- Fixed pivot for a hand lever or a belt-tensioner arm on a garden tiller; the same stud should serve both.
- Fastened through a 10.5 mm hole, with an M10 locking nut 11.4 mm high behind. The hand lever's stud sits on a 5 mm steel plate, the tensioner's on two 3 mm steel sheets with a 1 mm card gasket between them. Datum: the front face of that steel.
- The moving part has a sleeve of 12 mm bore and 30 mm length, which starts 37 mm from the datum. It swings through a few tens of degrees and must come off for service.
- Worst load: 400 N sideways, 65 mm from the datum, reversing.
- Outdoors, dust and rain.
- Two per machine, so 12,000 a year.

The sleeve starts 37 mm out, so the stud needs a stiff stand-off as well as a journal. Hexagon bar of 19 mm across flats gives both: left as bar for 37 mm, it is a shoulder, a spacer and a grip for the spanner.

The load puts 400 × 65 = 26 Nm on the joint. Over half the 19 mm face that takes 2.7 kN of clamping, well within an M10 nut. The threaded tail is 21 mm long, enough for the 7 mm of sheets and gasket and the nut. Card settles under the clamping, so the nut on the sheets is tightened a second time after the first run.

The journal is 11.9 mm across and 30.5 mm long, so the sleeve turns freely with 0.5 mm of end play. At its root, 28 mm from the load, the stress is 11.2 Nm / 165 mm³ = 68 MPa. A 9 mm groove, 1.15 mm wide, takes a clip that pushes on from the side.

All of it is turning, so free-cutting 11SMnPb30 suits. Zinc plating keeps off rust.

The part in FreeCAD (millimetres):

```python
"""Pivot stud. z = 0 is the end of the threaded tail; the datum, the front face of the steel, is at z = 21."""

import math

import FreeCAD as App
import Part
from FreeCAD import Vector

STUD_TAIL = 21
STUD_BODY = 37
STUD_HEX = 19
STUD_D = 12
SLEEVE_L = 30
SLEEVE_FLOAT = 0.5
CLIP_T = 1.1

z_sleeve = STUD_TAIL + STUD_BODY
z_clip = z_sleeve + SLEEVE_L + SLEEVE_FLOAT
z_head = z_clip + CLIP_T + 0.05
z_end = z_head + 2.5

tail = Part.makeCylinder(10 / 2, STUD_TAIL)

hex_r = STUD_HEX / math.sqrt(3)
corners = [
    Vector(hex_r * math.cos(math.radians(60 * i)), hex_r * math.sin(math.radians(60 * i)), STUD_TAIL)
    for i in range(6)
]
body = Part.Face(Part.makePolygon(corners + [corners[0]])).extrude(Vector(0, 0, STUD_BODY))

sleeve_seat = Part.makeCylinder((STUD_D - 0.1) / 2, SLEEVE_L + SLEEVE_FLOAT, Vector(0, 0, z_sleeve))
clip_groove = Part.makeCylinder(9 / 2, CLIP_T + 0.05, Vector(0, 0, z_clip))
head = Part.makeCylinder((STUD_D - 0.1) / 2, 2.5, Vector(0, 0, z_head))

stud = tail.multiFuse([body, sleeve_seat, clip_groove, head]).removeSplitter().Solids[0]

end_edges = [
    e for e in stud.Edges
    if abs(e.CenterOfMass.z) < 1e-4 or abs(e.CenterOfMass.z - z_end) < 1e-4
]
stud = stud.makeChamfer(0.8, end_edges)

result = stud
Part.show(result)
```
